Each channel of a 96-channel air pipetting head needs a piston that moves at least 180 microlitres in a 30 mm stroke. It runs through a 3 x 1 mm O-ring in a seat 4.7 mm wide and 1.4 mm deep, at the top of a barrel with a 3.3 mm bore. Above, a plate 6 mm thick carries the piston by its top end in a pocket 5.4 mm wide and 2.1 mm deep, over a 3.4 mm hole. The pocket's upper face moves between 12 and 55 mm above the barrel's top, and the barrel is free to 50 mm below its top. The piston must never leave its seal. The drive gives each one about 4 N. The air may be damp. 7,680 are needed a year.

At 7,680 a year, a pin with a head is best upset from wire: two blows form the head and no bar is turned away. Stainless 304 forms well and does not rust in damp air. The shank is then ground, because the O-ring seals on it.

A 3 mm shank fits the ring and moves π/4 x 3² x 30 = 212 microlitres. The head, 5 mm wide and 2 mm high, has 0.4 mm of play across its pocket and 0.1 mm in height, so each plunger can centre itself in its own seal.

The length is set from both ends. At the top of travel the plunger must reach through the seal, which takes more than 56.4 mm; at the bottom, more than 62 mm would strike the barrel's end. It is 59 mm over all. A slim taper, 0.8 mm long, leads it into the ring.

The part in build123d (millimetres):

```python
"""Plunger. Its origin is the top of its head."""

from build123d import *

PLUNGER_D = 3
PLUNGER_L = 59
PLUNGER_HEAD = (5, 2)


def outline(points, plane=Plane.XY):
    """A polygon; a third number at a corner is its radius."""
    with BuildSketch(plane) as sketch:
        with BuildLine():
            Polyline(*[p[:2] for p in points], close=True)
        make_face()
        for radius in {p[2] for p in points if len(p) > 2}:
            spots = [Vector(p[:2]) for p in points if p[2:] == (radius,)]
            fillet([v for v in sketch.vertices() if any((Vector(v) - s).length < 1e-4 for s in spots)], radius)
    return sketch.sketch


def turned(points, mode=Mode.ADD):
    """A round body from its half section (radius, z)."""
    revolve(outline(points, Plane.XZ), Axis.Z, mode=mode)


(d, h), r = PLUNGER_HEAD, PLUNGER_D / 2
with BuildPart() as plunger:
    turned([(0, 0), (d / 2, 0), (d / 2, -h), (r, -h), (r, 0.8 - PLUNGER_L), (r - 0.3, -PLUNGER_L), (0, -PLUNGER_L)])

result = plunger.part
```
